- Covers the back of a thumb's last link on an air-driven therapy glove, and carries the end of the air chain that curls the thumb.
- Datum: outer surface at the seam to the backing before it, which is 23 wide and 3 thick. Lengths run along the surface, to sharp corners.
- The surface turns down by 22 degrees at 3.9 and again at 23.6, as the chain does.
- Two chain fittings sit on it. Each is held by two 3 mm studs, 6 apart across the thumb, at 13.7 and 27.5.
- A stretch sleeve round the thumb is sewn to its sides and tip: 25 across outside, its axis 13.9 below the datum and rising 5 degrees toward the tip.
- The end fitting pushes toward the tip with 23 N, 11.5 above the surface.
- Worn on damp skin, an hour a day. 20,000 a year.

The piece has to bend with the thumb yet hold two fittings that try to tip over, so I use 3 mm neoprene, as thick as the backing it is sewn to. It is die-cut, with the four 3 mm stud holes punched in the same stroke, then shaped on a last to the two 22 degree turns with an inside radius of 8.

The first holes lie nearly 14 from the seam, so the studs don't pull on stitches. After the second turn the cloth runs on down over the thumb's end as a hood. The end fitting's 23 N then goes into the thumb's tip as well as into the side seams.

From the seam it is 23 wide. Lower down it widens to 26.2 and ends in a round of R13.1, seen along the thumb. That is 0.6 more than the sleeve's outside all round, as an allowance for the seam.

The part in build123d (millimetres):

```python
"""Thumb tip backing. Z runs along the thumb and Y out of its back, from 2 above the cloth under the middle of the chain's inlet; the brief's datum is at (0, 0, 78)."""

import math
from typing import NamedTuple
from build123d import *

CLOTH = 2  # fabric-faced neoprene
CUFF_CLOTH = FINGER_CLOTH = 3  # cuff, finger backings and sleeves
RING_L = 8
STUD_D = 3
STUD_PITCH = 6
STUD_EDGE = 2 * STUD_D  # from a hole's centre to the nearest edge or seam, at least
TONGUE_STUD = 6
RISE = 11.5  # the chain's axis above the cloth
FOLDS = 5
FOLD_PITCH = 3.2
BELLOWS_L = FOLDS * FOLD_PITCH
CHAIN_PITCH = BELLOWS_L + RING_L
CURL = 22  # each of a chain's last two sections is blown in the curve in which it sits
CURL_R = BELLOWS_L / math.radians(CURL)
BACKING_R = 8  # where the backing turns under those sections


class Digit(NamedTuple):
    """Lengths run along the digit from the middle of its inlet."""
    side: str
    x: float  # the inlet on that side
    z: float
    lean: float  # from upright, toward the little finger
    straight: int  # sections before the two curved ones
    joints: tuple
    spans: tuple  # the section that lies over each joint
    ranges: tuple
    slit: float  # the sleeve's cross slit, or on the thumb its lower edge
    r: float  # half the finger's width
    sleeve_r: float  # inside the sleeve as cut: the finger stretches it by the difference
    taper: float  # the sleeve closes in by this angle
    panel_from: float
    skew: float = 0  # its joints' axes, turned about the digit so that it closes clear of its neighbour


DIGITS = {
    "Thumb": Digit("thumb", -31, 123, -18, 3, (39, 82), (1, 3), (40, 60), 54, 11.5, 9.5, 5, 16, -35),
    "Index": Digit("back", -6, 141, 14, 4, (39, 87, 110), (1, 3, 4), (60, 75, 45), 87, 10, 8, 2, 30),
    "Middle": Digit("back", 22.5, 143, 17.5, 4, (39, 87, 110), (1, 3, 4), (60, 75, 45), 87, 10, 8, 2, 30),
    "Ring": Digit("back", 38, 129, 22, 4, (39, 87, 110), (1, 3, 4), (60, 75, 45), 87, 10, 8, 2, 30, 3),
    "Little": Digit("little", 63, 120, 28, 3, (31, 66, 85), (1, 2, 3), (55, 60, 35), 80, 9.5, 7, 0, 30, 35),
}
LIP = 0.6  # the backing's seam allowance round the sleeve's tip
FAR = 400


def corner(a, b, radius):
    """Centre and direction of the round corner between two planes."""
    along, cos = a.z_dir.cross(b.z_dir).normalized(), a.z_dir.dot(b.z_dir)
    ha, hb = a.z_dir.dot(a.origin) - radius, b.z_dir.dot(b.origin) - radius
    centre = (a.z_dir * (ha - hb * cos) + b.z_dir * (hb - ha * cos)) / (1 - cos * cos)
    return centre + along * (a.origin - centre).dot(along), along


def draped(planes, radii):
    """The faces of a cloth laid over planes that meet in round corners: flat, roll, flat, and so on."""
    flats, rolls = [Face.make_rect(FAR, FAR, p) for p in planes], []
    for k, radius in enumerate(radii):
        a, b = planes[k:k + 2]
        centre, along = corner(a, b, radius)
        start = centre - along * FAR / 2
        arc = Edge.make_three_point_arc(*(start + n * radius for n in (a.z_dir, (a.z_dir + b.z_dir).normalized(), b.z_dir)))
        rolls.append(-Face.extrude(arc, along * FAR))
        flats[k] = flats[k].split(Plane(centre, z_dir=along.cross(a.z_dir)), Keep.BOTTOM)
        flats[k + 1] = flats[k + 1].split(Plane(centre, z_dir=along.cross(b.z_dir)), Keep.TOP)
    return [face for pair in zip(flats, rolls) for face in pair] + flats[-1:]


def cutter(*runs, plane=Plane.XZ):
    """The room inside a cut line. Each run is a point or a list of points on a curve; straight cuts join them."""
    runs = [run if isinstance(run, list) else [run] for run in runs]
    with BuildPart() as room:
        with BuildSketch(plane):
            with BuildLine():
                for run, after in zip(runs, runs[1:] + runs[:1]):
                    if len(run) > 1:
                        Spline(*run)
                    Line(run[-1], after[0])
            make_face()
        extrude(amount=FAR / 2, both=True)
    return room.part


def skin(faces, keep):
    return Shell([face for whole in faces if (left := whole & keep) for face in left.faces()])


def cut_cloth(faces, keep, thickness):
    """A cloth panel: the faces, cut to the room keep and given their thickness outward."""
    with BuildPart() as panel:
        add(Solid.thicken(skin(faces, keep), thickness))
    return panel.part


def layer(z0, z1):
    return cutter((-FAR, z0), (FAR, z0), (FAR, z1), (-FAR, z1))


def curled(share):
    return Pos(0, -CURL_R, 0) * Rot(CURL * share, 0, 0) * Pos(0, CURL_R, 0)


def station(d, k):
    """The middle of ring k in its digit's frame: 0 is the inlet, the last is the tip cap."""
    place = Pos(0, RISE, min(k, d.straight) * CHAIN_PITCH)
    for _ in range(k - d.straight):
        place *= Pos(0, 0, RING_L / 2) * curled(1) * Pos(0, 0, RING_L / 2)
    return place


def stud_place(d, k):
    """On the cloth's outside, between the studs of ring k, with Z out of the cloth."""
    return station(d, k) * (INLET_STUDS if k == 0 else CAP_STUDS if k == d.straight + 2 else COLLAR_STUDS)


def stud_holes(d, rings):
    return [stud_place(d, k) * Pos(*p) * Cylinder(STUD_D / 2, 3 * FINGER_CLOTH) for k in rings for p in STUDS]


def backing_planes(d, depth):
    """Under the straight part of the chain, its last collar and its tip cap, at that depth in the backing."""
    return [Plane(station(d, k) * Pos(0, -RISE - depth, 0) * Rot(-90, 0, 0)) for k in range(d.straight, d.straight + 3)]


def cut_backing(d, room):
    return cut_cloth(draped(backing_planes(d, FINGER_CLOTH), [BACKING_R] * 2), room - stud_holes(d, range(1, d.straight + 3)), FINGER_CLOTH)


def backing_seam(d, joint):
    """Where the backing over that joint begins."""
    return d.spans[joint] * CHAIN_PITCH + STUD_EDGE if joint else d.panel_from


def sleeve_axis(d):
    """The middle of the finger at the sleeve's slit, on a line through its second joint that closes in toward the tip."""
    return Pos(0, -CLOTH - d.r, d.joints[1]) * Rot(-d.taper, 0, 0) * Pos(0, 0, d.slit - d.joints[1])


STUDS = [(side * STUD_PITCH / 2, 0) for side in (-1, 1)]
COLLAR_STUDS = Pos(0, -RISE, 0) * Rot(-90, 0, 0)
INLET_STUDS, CAP_STUDS = Pos(0, -CLOTH, TONGUE_STUD) * COLLAR_STUDS, Pos(0, 0, -TONGUE_STUD) * COLLAR_STUDS
name = "Thumb"

d = DIGITS[name]
r = d.sleeve_r + FINGER_CLOTH + LIP
with BuildPart() as room:
    with BuildSketch(Plane(sleeve_axis(d))):
        with BuildLine():
            ThreePointArc((-r, 0), (0, -r), (r, 0))
            Polyline((r, 0), (d.r, 0.7 * d.r), (d.r, 2 * d.r), (-d.r, 2 * d.r), (-d.r, 0.7 * d.r), (-r, 0))
        make_face()
    extrude(amount=FAR / 4, both=True)

result = cut_backing(d, room.part & layer(backing_seam(d, -1), FAR))
```
